The motor drives a robot joint through this shaft. Positions start at the joint's output face and run rearwards.

- Motor shaft: 19 mm with a 6 mm key to DIN 6885, reaching forward to 71. The motor's spigot reaches 107.5.
- Arm's spigot: reaches 3 mm in at the front.
- Front: lip seal for 48 mm at 4–11; bearing, 45 mm bore, at 15–22.
- Rear: bearing, 40 mm bore, at 58–65, which must locate the shaft both ways and is fitted last, from the rear. Lip seal for 32 mm at 96–103.
- Two orbiting discs at 31–55 leave a 44.4 mm free way.
- Three gears of 48 teeth, module 1.5, 20°, at 54 mm centres and 82.5–90.5. They must turn at half speed.

Torque is 20 N m, 50 N m at starts and 62 N m in a shock, at up to 2,430 rpm. 2,000 shafts a year.

Half speed at 54 mm centres means 24 teeth. Their root circle is 32.25 mm, which leaves about 3.5 mm over the corner of the keyway. The pinion can therefore be cut on the shaft itself. Its tip is 39 mm, so the 40 mm rear bearing slides over it from behind.

The shaft is turned from 16MnCr5. Keyway and teeth are cut next, then the piece is case hardened, which suits both the teeth and the seal tracks. Seats, tracks and bore are ground true to the teeth.

The diameters fall from front to rear: 48 for the seal, 45 and 40 for the bearings, 32 for the rear seal. The 42.5 mm waist passes the discs with 0.95 mm to spare, and its end is the rear bearing's shoulder. A circlip groove behind holds that bearing. The pinion is 9 mm wide, 1 mm more than the gears. The shaft ends at 107, clear of the motor's spigot.

CAD program (CadQuery, mm):

```python
"""Input shaft."""

from math import acos, cos, degrees, hypot, pi, radians, sin, tan
import cadquery as cq

FINE_EDGE, EDGE, LEAD_IN = 0.3, 0.5, 1.0  # chamfers; inside corners are drawn without the radius that insert, wheel or broach leaves
RECESS_DEPTH = 4
HUB_D = 48
REAR_SEAL = (32, 47, 7)
HUB_LEAD = (0.5, 1.5)
SHAFT_LEAD = (1.75, 3.5)  # the shaft's end enters the rear seal against the lip
MAIN_BEARING = (175, 205, 16)  # separable; a size that the bearing maker supplies to order
CRANK_BEARING = (20, 42, 15)
ROLLER_CAGE = (30, 40, 12)  # likewise to order, in graded sets
INPUT_BEARING = (40, 52, 7)  # 6808; it locates the input shaft
HUB_BEARING = (45, 58, 7)
INPUT_SEAT_D, HUB_SEAT_D = (bearing[0] + 0.015 for bearing in (INPUT_BEARING, HUB_BEARING))  # m5
DISC_PITCH = ROLLER_CAGE[2]
MODULE = 1.5
PINION_TEETH = 24
BACKLASH = 0.05
PRESSURE_ANGLE = 20
PINION_W = 9
THRUST_WASHER = (21, 37, 1)  # the bore clears the wheel's radius at the journal's root
GEAR_SLEEVE = (20.1, 25, 11.5)
INPUT_CLIP = (38.5, 1.5, 2.3)  # SW 40, without lugs, so that it touches the inner ring only
CLIP_PLAY = 0.1
FRONT_BEARING_Z = 15
RING_FRONT = FRONT_BEARING_Z + MAIN_BEARING[2]
RING_MIDDLE = RING_FRONT + DISC_PITCH
RING_BACK = RING_MIDDLE + DISC_PITCH
POST_TOP = RING_BACK + THRUST_WASHER[2]
REAR_CUP_BACK = POST_TOP + CRANK_BEARING[2]
GEAR_Z = REAR_CUP_BACK + GEAR_SLEEVE[2]
BORE_D, KEY_W, KEY_DEPTH = 19, 6, 2.8  # 19 H7, keyway DIN 6885
INPUT_WAIST_D = 42.5  # its end is the rear bearing's shoulder
FRONT_INPUT_Z, REAR_INPUT_Z, CLIP_LAND = 15, 58, 3
INPUT_CLIP_Z = REAR_INPUT_Z + INPUT_BEARING[2]
WAIST_RAMP = 3  # leads the front bearing onto its seat
INPUT_END = 107


def polar(radius, angle):
    return radius * cos(radians(angle)), radius * sin(radians(angle))


def chamfered(corners):
    """An outline of (diameter, z) corners; a third number chamfers that corner, and a fourth makes the chamfer's second leg differ."""
    outline = []
    for k, (d, z, *size) in enumerate(corners):
        if not size:
            outline.append((d, z))
            continue
        for leg, (d2, z2, *_) in ((size[0], corners[k - 1]), (size[-1], corners[(k + 1) % len(corners)])):
            share = leg / hypot((d2 - d) / 2, z2 - z)
            outline.append((d + (d2 - d) * share, z + (z2 - z) * share))
    return outline


def half_section(corners):
    """The outline of a turned shape, from (diameter, z) corners."""
    return cq.Workplane("XZ").polyline([(d / 2, z) for d, z in chamfered(corners)]).close()


def tooth_flank(module, teeth, thinner, inner_r, outer_r, steps=4):
    """(radius, angle from the tooth's middle) along an involute flank."""
    alpha = radians(PRESSURE_ANGLE)
    base_r = module * teeth / 2 * cos(alpha)
    at_base = (pi / 2 - thinner / module) / teeth + tan(alpha) - alpha
    radii = [inner_r + (outer_r - inner_r) * k / steps for k in range(steps + 1)]
    rolls = [acos(min(base_r / r, 1)) for r in radii]
    return [(r, degrees(at_base - tan(roll) + roll)) for r, roll in zip(radii, rolls)]


def gear_outline(workplane, module, teeth, tip_d, thinner=0):
    """Involute teeth with rounded roots, one tooth on +x."""
    pitch_r, step = module * teeth / 2, 360 / teeth
    flank = tooth_flank(module, teeth, thinner, pitch_r - 0.85 * module, tip_d / 2)
    outline = workplane.moveTo(*polar(flank[0][0], -flank[0][1]))
    for k in range(teeth):
        rising = [polar(r, k * step - angle) for r, angle in flank]
        falling = [polar(r, k * step + angle) for r, angle in reversed(flank)]
        outline = (
            outline.spline(rising[1:], includeCurrent=True)
            .threePointArc(polar(tip_d / 2, k * step), falling[0])
            .spline(falling[1:], includeCurrent=True)
            .threePointArc(polar(pitch_r - 1.25 * module, (k + 0.5) * step), polar(flank[0][0], (k + 1) * step - flank[0][1]))
        )
    return outline.close()


PINION_D = MODULE * (PINION_TEETH + 2)
FRONT_INPUT_BACK = FRONT_INPUT_Z + HUB_BEARING[2]
INPUT_SEAT_END = INPUT_CLIP_Z + INPUT_CLIP[1] + CLIP_PLAY + CLIP_LAND
INPUT_SECTION = [
    (BORE_D, RECESS_DEPTH, FINE_EDGE), (HUB_D, RECESS_DEPTH, FINE_EDGE), (HUB_D, FRONT_INPUT_Z, *HUB_LEAD[::-1]),
    (HUB_SEAT_D, FRONT_INPUT_Z), (HUB_SEAT_D, FRONT_INPUT_BACK), (INPUT_WAIST_D, FRONT_INPUT_BACK + WAIST_RAMP),
    (INPUT_WAIST_D, REAR_INPUT_Z), (INPUT_SEAT_D, REAR_INPUT_Z), (INPUT_SEAT_D, INPUT_SEAT_END, LEAD_IN),
    (REAR_SEAL[0], INPUT_SEAT_END), (REAR_SEAL[0], INPUT_END, *SHAFT_LEAD[::-1]), (BORE_D, INPUT_END, EDGE)]

pinion = (
    gear_outline(cq.Workplane("XY", origin=(0, 0, GEAR_Z)), MODULE, PINION_TEETH, PINION_D, BACKLASH)
    .moveTo(0, 0)
    .circle(REAR_SEAL[0] / 2 - 1)
    .extrude(PINION_W)
)
circlip_groove = (
    cq.Workplane("XY", origin=(0, 0, INPUT_CLIP_Z))
    .circle(HUB_D / 2)
    .circle(INPUT_CLIP[0] / 2)
    .extrude(INPUT_CLIP[1] + CLIP_PLAY)
)
keyway = cq.Workplane("XY").rect(BORE_D / 2 + KEY_DEPTH, KEY_W, centered=(False, True)).extrude(INPUT_END)

shaft = (
    half_section(INPUT_SECTION)
    .revolve(360, (0, 0, 0), (0, 1, 0))
    .union(pinion)
    .cut(circlip_groove)
    .cut(keyway)
)

result = shaft
```
